- Job: the wall at the front of a robot forearm, which carries the rotating wrist on one large bearing.
- Reference: the roll axis; y up, angles from the left towards the top, seen from behind.
- Roll bearing, on the front: outer ring 42 to 70 mm across and 12 wide, six M3 on a 57 mm circle. Its inner ring turns, as does a gear hub of 36 mm that passes through the wall.
- Bending from hand and payload: 33 N m.
- Pinion behind the wall, at y = −42.5: its 17 x 26 x 5 bearing sits here. The distance to the roll axis sets the gear mesh.
- Rear wall, 40 mm behind: six M4 screws on 116 mm arrive from it, every 60 degrees from 0, and two fixed 6 mm dowels on 100 mm, at 20 and 200 degrees. A round shell, 130 mm outside, stands between the walls.
- Dust band on the front: three M3 on 116 mm, at 90, 210 and 330 degrees.
- Threaded M6 sensor at radius 47.5, 172 degrees, adjustable in depth.
- Dusty site. One needed a year.

Two bearings must sit at an exact distance, one on each face. A flat disc of 7.94 mm 6061-T6, 130 mm across, is laser-cut, and both seats are bored in it.

The roll bearing stands in a register of 70.02 mm, only 1.5 mm deep. The register centres it, and six tapped M3 holes hold it. At 33 N m the most loaded screw pulls 4 × 33/(6 × 0.057) = 386 N. The middle is open to 44 mm, which clears the turning ring and hub and leaves the outer ring a broad seat.

The pinion's bearing goes in from behind, 5 mm deep. The two seats overlap seen from the front, so the shallow register matters: a lip of 1.4 mm stays between them.

The dowel holes are reamed 6.03 mm, so the wall slides onto the dowels and returns to the same gear centres after service. The M4 holes are threaded, so those screws need no nuts. The sensor's M6 thread sets its depth, and a nut locks it.

The model, in CadQuery:

```python
"""Drum front."""

from math import cos, radians, sin
import cadquery as cq

T8 = 7.94
EDGE = 0.5  # lead-in on turned edges, seats and reamed holes
EASY = {4: 4.03, 6: 6.03}
BEARINGS = {"6000": (10, 26, 8, 15.1), "6803": (17, 26, 5, 19.9), "6903": (17, 30, 7, 21.2), "6005": (25, 47, 12, 32),
            "6204": (20, 47, 14, 28.6), "6812": (60, 78, 10, 66), "2008": (20, 36, 8, 27.2)}
SEATS = {size: round(outside - (0.024 if outside > 30 else 0.014), 3) for size, (_, outside, *_) in BEARINGS.items()} | {"2008": 36.01}  # M7; H7 for size 2008, which is not used here
WRIST_MOTOR = (42, 52, 35.8, 50, 20, 22, 2, 35, 4, 10, 25)  # only the sixth figure counts here: the 22 mm hole beyond the pinion's bearing
ROLL_R = 65
SHELL_PCD = 116
ROLLER_D = 70
ROLLER_OUT_PCD = 57
REGISTER = 1.5
MODULE = 1.25
PINION_TEETH = 18
ROLL_TEETH = 50
ROLL_SENSOR = (47.5, 172)
ROLL_OFFSET = MODULE * (PINION_TEETH + ROLL_TEETH) / 2


def polar(radius, angle):
    return (radius * cos(radians(angle)), radius * sin(radians(angle)))


def ring(pcd, count, start=0):
    return [polar(pcd / 2, start + 360 * k / count) for k in range(count)]


SHELL_BOLTS, DUST_BOLTS = ring(SHELL_PCD, 6), ring(SHELL_PCD, 3, 90)
DRUM_PINS, ROLL_MOTOR = ring(100, 2, 20), (0, -ROLL_OFFSET)  # two long dowels fix the gears' centres

ROLLER_SEAT = ROLLER_D + 0.02

# The disc, its bore and the roller's register
plate = (
    cq.Workplane("XY")
    .circle(ROLL_R)
    .extrude(T8)
    .faces(">Z")
    .workplane(origin=(0, 0, T8))
    .cboreHole(44, ROLLER_SEAT, REGISTER)
    .faces(">Z")
    .edges(cq.selectors.RadiusNthSelector(0))
    .chamfer(EDGE)
)

# The pinion bearing's seat and the dowel holes, with their lead-ins underneath
plate = (
    plate.copyWorkplane(cq.Workplane("XY"))
    .pushPoints([ROLL_MOTOR])
    .circle(SEATS["6803"] / 2)
    .cutBlind(BEARINGS["6803"][2])
    .copyWorkplane(cq.Workplane("XY", origin=(0, 0, T8)))
    .pushPoints(DRUM_PINS)
    .hole(EASY[6])
    .faces("<Z")
    .edges("%CIRCLE")
    .filter(lambda e: e.radius() < 13)
    .chamfer(EDGE)
)

# A narrower hole right through, which leaves a shoulder for the bearing's outer ring, then the bolts and the sensor
result = (
    plate.copyWorkplane(cq.Workplane("XY", origin=(0, 0, T8)))
    .pushPoints([ROLL_MOTOR])
    .hole(WRIST_MOTOR[5])
    .pushPoints(ring(ROLLER_OUT_PCD, 6) + DUST_BOLTS)
    .hole(3)
    .pushPoints(SHELL_BOLTS)
    .hole(4)
    .pushPoints([polar(*ROLL_SENSOR)])
    .hole(6)
)
```
